- Protects the outer side of a small crusher's fixed jaw, along its biting edge, from rubble.
- Datum: the lower end of the tip plate's back face, x toward the bite, z up.
- Lies on the jaw's flat cheek, 17.5 mm from the tool's middle. The teeth and the top of the tip plate end 19 mm from the middle. The tip plate narrows to 18.5 mm at its lower end, where its corner has a 1.2 mm radius.
- The tip plate's back face runs from (0, 0) to (1.5, 20).
- Above it the jaw's edge runs from (4.9, 20.5) to (14.5, 39.4).
- Two tooth roots, 7.2 mm long, sink 2.9 mm into that edge. Their floors are centred at (4.7, 26.5) and (9.8, 36.5), parallel to it.
- Bite at the tips: up to 235 N. Wet grit.
- Two per tool, 600 a year.

From the cheek at 17.5 mm to the ends of teeth and tip plate at 19 mm leaves 1.5 mm, so that is the thickness. The strip then finishes flush with the teeth and the top of the tip plate. Toward the lower end it stands up to 0.5 mm proud of the narrowing tip plate, and at the rounded corner by its whole thickness. Rubble can catch there, so that edge must be filed down to the tip plate after brazing. Stainless steel 304 withstands the wet and brazes to the cheek. A flat outline like this is a laser job.

The front edge follows the jaw's edge, so the strip also backs the outer edges of the tip plate and the teeth. Two notches, 7.4 mm long and 2.9 mm deep, fit round the tooth roots with 0.1 mm at each end; they also place the strip for brazing. The back edge is my own choice. I keep the strip narrow, about 3 mm wide beside the tip plate, and widen it upward so that metal stays behind the notches, 1.2 mm at the thinnest corner. Covering the whole cheek would add weight where nothing rubs.

The model, in build123d:

```python
"""Wear strip, drawn flat: X toward the bite, Y up (the brief's z), Z through the thickness. The brief's datum is at (-29, 0)."""

import math
from build123d import *

def polar(radius, angle, about=(0, 0)):
    return (about[0] + radius * math.cos(math.radians(angle)), about[1] + radius * math.sin(math.radians(angle)))


def step(frame, along, out=0, corner=0):
    """A point of a slanted frame (origin, angle): so far along it, and so far out to its right."""
    origin, angle = frame
    return (*polar(out, angle - 90, polar(along, angle, origin)), corner)


def tangent_length(radius, turn):
    return radius * math.tan(math.radians(abs(turn)) / 2)


def trace(points, closed=True):
    """Lines and arcs through (u, v) or (u, v, corner); a positive corner is a radius, a negative one a chamfer."""
    spots, edges, last, first = [Vector(p[0], p[1]) for p in points], [], None, None
    for k, (point, spot) in enumerate(zip(points, spots)):
        corner, enter, leave, edge = point[2] if len(point) > 2 else 0, spot, spot, None
        if corner and (closed or 0 < k < len(points) - 1):
            back, on = (spots[k - 1] - spot).normalized(), (spots[(k + 1) % len(spots)] - spot).normalized()
            reach = tangent_length(corner, 180 - back.get_angle(on)) if corner > 0 else -corner
            enter, leave = spot + back * reach, spot + on * reach
            edge = Edge.make_tangent_arc(enter, -back, leave) if corner > 0 else Edge.make_line(enter, leave)
        if last is None:
            first = enter
        elif (enter - last).length > 1e-5:
            edges.append(Edge.make_line(last, enter))
        edges += [edge] if edge else []
        last = leave
    if closed and (first - last).length > 1e-5:
        edges.append(Edge.make_line(last, first))
    return edges


class Outline(BaseSketchObject):
    """A closed outline with rounded or chamfered corners."""

    def __init__(self, points, mode=Mode.ADD):
        face = Face(Wire(trace(points)))
        super().__init__(face if face.normal_at().Z > 0 else -face, mode=mode)


PIVOT = (4.5, 59)
SLOT_PLAY = 0.2                  # of a tooth root in its notch, both ends together
STRIP_T = 1.5
WALL_TOP = 124
FRONT_X, FRONT_SLANT, NOSE_R = 23.5, 17.5, 10
FRONT_EDGE = (polar(NOSE_R, -FRONT_SLANT, PIVOT), 90 - FRONT_SLANT)
FRONT_KINK = step(FRONT_EDGE, (FRONT_X - FRONT_EDGE[0][0]) / math.sin(math.radians(FRONT_SLANT)), corner=1)
NOSE_TURN = 69
BACK_EDGE = [(-41.5, 11.5, 8), (-41.8, 36, 45), (-26.8, 80.5, 35), (-28, 116, 1), (-23, WALL_TOP)]
TOOTH_LINE = ((-19.2, 36.5), 63)
TOOTH_PITCH = 11.2
TOOTH_LONG = 7.2
TOOTH_SUNK = 2.9
TIP_LINE = ((-29, 0), 85.7)
TIP_T, TIP_HIGH = 2, 20
STRIP_EDGE = [(-12, 37.2), (-18.8, 43, 4), (-29.6, 27.5, 30), (-32.2, -1)]
SIDE = [(FRONT_X, WALL_TOP), FRONT_KINK, step(FRONT_EDGE, -tangent_length(NOSE_R, NOSE_TURN), corner=NOSE_R), (-7, 48.3, 14),
        step(TOOTH_LINE, 4.7, TOOTH_SUNK), step(TOOTH_LINE, -16.5, TOOTH_SUNK), step(TIP_LINE, TIP_HIGH + 0.1, TIP_T),
        step(TIP_LINE, TIP_HIGH + 0.1), step(TIP_LINE, 0), (-32, 0, 1), *BACK_EDGE]
TOOTH_NOTCHES = [[step(TOOTH_LINE, side * (TOOTH_LONG + SLOT_PLAY) / 2 - k * TOOTH_PITCH, out)
                  for side, out in ((-1, 0), (1, 0), (1, TOOTH_SUNK + 1), (-1, TOOTH_SUNK + 1))] for k in range(2)]

with BuildPart() as strip:
    with BuildSketch():
        Outline(SIDE)
        Outline([*STRIP_EDGE, (STRIP_EDGE[0][0], -1)], mode=Mode.INTERSECT)
        for notch in TOOTH_NOTCHES:
            Outline(notch, mode=Mode.SUBTRACT)
    extrude(amount=STRIP_T)

result = strip.part
```
